- Middle step of the gear train between a small stepper motor and the last drum of an hour counter. The whole train must reduce by 5.625.
- Distances run left from the inner face of the frame's right wall.
- Motor pinion: acetal, 12 teeth, module 0.5, 20 degrees, shift +0.2, axis 9.75 mm away. Its teeth reach from the wall to 2.1.
- Drum gear: acetal, 20 teeth, module 0.7, 20 degrees, shift -0.4, axis 9.8 mm away, from 2.0 to 3.4. Beyond it the drum is 14.8 mm across.
- The next pinion on the same 2 mm shaft begins at 6.4.
- Torque up to 0.47 N mm, moving in small steps, one each 32 s.
- No lubricant; -20 to +85 °C.
- 3,000 a year.

The end gears have 12 and 20 teeth, so a total of 5.625 needs a wheel and pinion in the ratio 27 to 8. Those are also the counts that fit the two axis distances, at modules 0.5 and 0.7.

Moulding both in one piece of nylon saves a joint, and nylon runs dry against the acetal on either side. The wheel is 1.4 mm wide and lies next to the wall, which leaves 0.6 mm to the drum's gear. The pinion's teeth run from 1.4 to 2.8, so 0.8 mm of them mesh with the drum, and they stop 0.6 short of its number band.

A 3.8 mm hub carries on to 6.1. It keeps the gear in its place on the shaft, with 0.3 mm of play to the next pinion. The gate is sunk in a 0.6 mm well in the wheel's face, so that its stub can't rub on the wall.

The part in FreeCAD (millimetres):

```python
"""Cluster gear. Z points right, toward the frame's wall; z = 0 is the wheel's left face, 1.4 mm from that wall."""

from math import acos, cos, pi, radians, sin, tan

import FreeCAD as App
import Part
from FreeCAD import Vector

SLIP = 0.1
DRUMS = 7
DRUM_PITCH = 4.1
FIRST_BAND = -14.7
LOCK_W = 0.6
GEAR_W = 1.4
HUB_GAP = 0.2
AXLE_D = 2
PINION_D = 7.4
PINION_HUB = 3.8
AXLE_BORE = AXLE_D + SLIP
WELL_D, WELL_DEPTH = 2.4, 0.6  # a well keeps a gate's stub below a face that something runs past
CLUSTER_GATE = (3, 0)
DRUM_M = 0.7
PINION_TEETH = 8
MOTOR_M = 0.5
WHEEL_TEETH = 27
PRESSURE_ANGLE, DRUM_SHIFT, MOTOR_SHIFT, BACKLASH = 20, 0.4, 0.2, 0.12
WALL_RIGHT = 16.8
WHEEL_X = WALL_RIGHT - GEAR_W
BANDS = [FIRST_BAND + DRUM_PITCH * k for k in range(DRUMS)]
Z_AXIS = Vector(0, 0, 1)


def root_radius(teeth, module, shift):
    return module * (teeth / 2 - 1.25 + shift)


def tooth_gap(teeth, module, shift, tip_d):
    """The room between two involute teeth, on the x axis."""
    alpha = radians(PRESSURE_ANGLE)
    base, root = module * teeth / 2 * cos(alpha), root_radius(teeth, module, shift)
    width = module * (pi / 2 - 2 * shift * tan(alpha)) + BACKLASH / 2

    def flank(radius):
        roll = acos(min(1, base / radius))
        angle = width / (module * teeth) - tan(alpha) + alpha + tan(roll) - roll
        return Vector(radius * cos(angle), radius * sin(angle), 0)

    start, end = max(base, root + 0.05), tip_d / 2 + 0.05
    points = [flank(start + (end - start) * k / 4) for k in range(5)]
    mirrored = [Vector(p.x, -p.y, 0) for p in reversed(points)]
    foot = points[0] * (root / start)
    mirrored_foot = Vector(foot.x, -foot.y, 0)
    peak = Vector(end + 0.5, 0, 0)

    upper, lower = Part.BSplineCurve(), Part.BSplineCurve()
    upper.interpolate(points)
    lower.interpolate(mirrored)
    outline = [
        Part.Arc(mirrored_foot, Vector(root, 0, 0), foot),
        Part.LineSegment(foot, points[0]),
        upper,
        Part.LineSegment(points[-1], peak),
        Part.LineSegment(peak, mirrored[0]),
        lower,
        Part.LineSegment(mirrored[-1], mirrored_foot),
    ]
    return Part.Face(Part.Wire([curve.toShape() for curve in outline]))


def gear(teeth, module, shift, width, tip_d=None, turned=0):
    tip_d = tip_d or module * (teeth + 2 + 2 * shift)
    gap = tooth_gap(teeth, module, shift, tip_d).extrude(Vector(0, 0, width))
    gaps = [gap.rotated(Vector(), Z_AXIS, 360 * k / teeth) for k in range(teeth)]
    return Part.makeCylinder(tip_d / 2, width).cut(gaps).rotated(Vector(), Z_AXIS, turned)


def pinion_teeth():
    teeth = gear(PINION_TEETH, DRUM_M, DRUM_SHIFT, GEAR_W, PINION_D, turned=180 / PINION_TEETH)
    return teeth.translated(Vector(0, 0, -GEAR_W))


hub_length = WHEEL_X - BANDS[-1] - LOCK_W - HUB_GAP
hub = Part.makeCylinder(PINION_HUB / 2, hub_length, Vector(0, 0, -hub_length))

bore = Part.makeCylinder(AXLE_BORE / 2, hub_length + GEAR_W, Vector(0, 0, -hub_length))
# this face runs on the frame's wall
well = Part.makeCylinder(WELL_D / 2, WELL_DEPTH, Vector(*CLUSTER_GATE, GEAR_W - WELL_DEPTH))

cluster = (
    gear(WHEEL_TEETH, MOTOR_M, -MOTOR_SHIFT, GEAR_W, turned=90)
    .fuse(pinion_teeth())
    .fuse(hub)
    .cut(bore)
    .cut(well)
)

result = cluster
Part.show(result)
```
